This is the left thigh of a toy frog, the outermost limb and one that should look the part. It joins a hip journal on the body to a knee journal on the shin, 28 mm away and parallel; both are 4.8 mm across and 2.4 mm long, and a screw with a 5.5 mm head seats on the end of each. As the frog crouches and springs, the link swings freely from level to 59° below level, about once every two seconds. It guides nothing and carries only friction and a child's handling. A child fits it, and 60,000 are made a year for indoor play.

Nothing may clamp a link that only follows. At 2 mm thick it is 0.4 mm shorter than its journals, so the screws tighten on the journals and the link stays loose. The holes are 5.0 mm, 0.2 mm over the journals. A larger hole would run more freely, but the 5.5 mm screw heads already overlap it by only 0.25 mm a side.

With so little load, the outline is free to follow a frog's thigh: 42.8 mm long and 20.2 mm at its widest. A slot and three round holes break up the surface.

It is moulded in ABS as a flat plate, and all its openings draw in one direction. The outer edge has a 0.4 mm radius for the hand. Lead-ins on the inner side of both holes help the child to find the journals.

The part in FreeCAD (millimetres):

```python
"""Left thigh link."""

import FreeCAD as App
import Part
from FreeCAD import Vector

PLAY = 0.2  # running clearance of moulded pieces
LEAD_IN = 0.3
THIGH_L = 28
LINK_T = 2
LINK_EDGE = 0.4
PIVOT_D = 4.8
PIVOT_SEAT = 31.2
PIVOT_HOLE = PIVOT_D + PLAY
THIGH_Z = PIVOT_SEAT - PLAY - LINK_T
THIGH_SHAPE = [(-8.7, 0), (-6.6, 5.4), (-1.5, 8.6), (9, 10.1), (20, 9.1), (28, 6.5), (32.5, 3.8), (34.1, 0)]
THIGH_HOLES = [(5.6, 5.8, 4.8), (13.5, 5.9, 4.6), (21.3, 4.9, 4.4)]
THIGH_SLOT = (6, 22.6, 1.8)


def bore(at, d, mouth, floor):
    """A hole with a lead-in at its mouth."""
    x, y = at
    hole = Part.makeCylinder(d / 2, floor - mouth, Vector(x, y, mouth))
    lead_in = Part.makeCone(d / 2 + LEAD_IN, d / 2, LEAD_IN, Vector(x, y, mouth))
    return hole.fuse(lead_in)


def make_left_thigh():
    """The hip is at the origin, the knee on +X."""
    start, end, wide = THIGH_SLOT
    points = THIGH_SHAPE + [(x, -y) for x, y in THIGH_SHAPE[-2:0:-1]]
    outline = Part.BSplineCurve()
    outline.interpolate([Vector(x, y, THIGH_Z) for x, y in points], PeriodicFlag=True)
    thigh = Part.Face(Part.Wire(outline.toShape())).extrude(Vector(0, 0, LINK_T))
    top = [e for e in thigh.Edges if e.BoundBox.ZMin > THIGH_Z + LINK_T / 2]
    thigh = thigh.makeFillet(LINK_EDGE, top)

    slot = Part.makeBox(end - start, wide, LINK_T, Vector(start, -wide / 2, THIGH_Z))
    slot = slot.makeFillet(0.5, [e for e in slot.Edges if e.BoundBox.ZLength > LINK_T / 2])
    holes = [Part.makeCylinder(d / 2, LINK_T, Vector(x, y, THIGH_Z)) for x, y, d in THIGH_HOLES]
    pivots = [bore((x, 0), PIVOT_HOLE, THIGH_Z, THIGH_Z + LINK_T) for x in (0, THIGH_L)]
    for tool in [slot] + holes + pivots:
        thigh = thigh.cut(tool)
    return thigh


result = make_left_thigh()
Part.show(result)
```
